The front sheet of a wafer loader's cover is 1.5 mm stainless and 411.5 mm wide, and its lower edge is free. People lean on it when they wipe the machine, and it must not bend in toward the frames that pass behind. A part on its outer face is to stiffen that edge.

Datum is the lower corner of the sheet at the service door's side. Another thin sheet is welded behind the edge, up to 12 mm above it. The arm that pulls the frames parks 1.5 mm behind that second sheet, from 39 to 234 mm from the datum, and the pushed edge must not touch it. In front, a lens guard begins 348.5 mm from the datum and comes within 10.5 mm of the cover's face; the part must keep clear of it. Reckon with a hand's push of 50 N, in a cleanroom. Yearly need: 40.

A flat strip would add little stiffness, so I bend a lip on it. The lip is 10 mm deep and 1.5 thick, and by itself resists bending with 1.5 × 10³ / 12 = 125 mm⁴. The flat band alone, 52 mm wide, has only 52 × 1.5³ / 12 = 15 mm⁴. Bent from one piece, they work as an angle about a common axis 1.45 mm from the cover's face: 15 + 78 × 0.7² for the band and 77 + 12.75 × 4.3² for the 8.5 mm of lip beyond it, 366 mm⁴ in all.

The strip is laser-cut from 1.5 mm stainless 304, like the cover, welded on and then passivated. The band reaches from 4 mm below the cover's edge to 48 mm above it, so it also backs the weld to the sheet behind. The lip is at the top, away from the passing work.

It starts at the cover's end and is 344 mm long, which leaves 4.5 mm to the lens guard. The lip runs unbroken for all 344 mm, as nothing on the machine has to pass through it. A notch through the lip and its bend would also take 4.5 mm of the band and leave 47.5 × 1.5³ / 12 = 13 mm⁴ there, less than the flat strip that I turned down.

Held only at the sheet's two ends, an edge with 366 mm⁴ all along would give 50 × 411.5³ / (48 × 193 000 × 366) = 1.0 mm in the middle. That leaves out the last 67.5 mm, which has no strip and gives more, and the help of the sheet itself. So the 50 N push is to be tried at the middle of the cover's edge, 206 mm from the datum, where the arm parks behind it. The edge must give less than the 1.5 mm to the parked arm.

The part in build123d (millimetres):

```python
"""Handler skirt.

The origin is at the middle of the length, on the cover's outer face, level with the lip's upper side.
x points away from the service door, y up and z out from the cover. The brief's datum lies at x = -172, y = -48.
"""

from build123d import *

SHEET = 1.5
SKIRT_X, SKIRT_BAND, SKIRT_LIP = (60, 404), (1018, 1070), 10  # in the machine's coordinates, where the datum is at 60 and 1022: span along the cover, span in height; the lip's depth
X, Y, Z = Vector(1, 0, 0), Vector(0, 1, 0), Vector(0, 0, 1)


def extent(span):
    return abs(span[1] - span[0])


def both(width, about=0):
    return (about - width / 2, about + width / 2)


def pull(sketch, axis, span, mode=Mode.ADD):
    """Extrudes a sketch over a span of the axis."""
    plane = Plane.YZ if axis == X else Plane.XZ if axis == Y else Plane.XY
    extrude(Pos(axis * min(span)) * (plane * sketch), amount=extent(span), dir=axis, mode=mode)


def folded(axis, span, points, t=SHEET, radii=None):
    """Sheet bent along a line of points; the metal lies to its left. Inner radius t, or radii by the point's number."""
    line = [Vector(*p) for p in points]
    ways = [(b - a).normalized() for a, b in zip(line, line[1:])]
    lefts = [Z.cross(w) for w in ways]
    other = [p + (a + b) * (t / (1 + a.dot(b))) for p, a, b in zip(line, lefts[:1] + lefts, lefts + lefts[-1:])]
    with BuildSketch(mode=Mode.PRIVATE) as section:
        Polygon(*[(p.X, p.Y) for p in line + other[::-1]], align=None)
        for k in range(1, len(line) - 1):
            r = (radii or {}).get(k, t)
            outer, inner = (line[k], other[k]) if ways[k - 1].cross(ways[k]).Z > 0 else (other[k], line[k])
            fillet(section.vertices().sort_by_distance(inner)[0], r)
            fillet(section.vertices().sort_by_distance(outer)[0], r + t)
    pull(section.sketch, axis, span)


with BuildPart() as p:
    folded(X, both(extent(SKIRT_X)), [(-extent(SKIRT_BAND), 0), (0, 0), (0, SKIRT_LIP)])

result = p.part
```
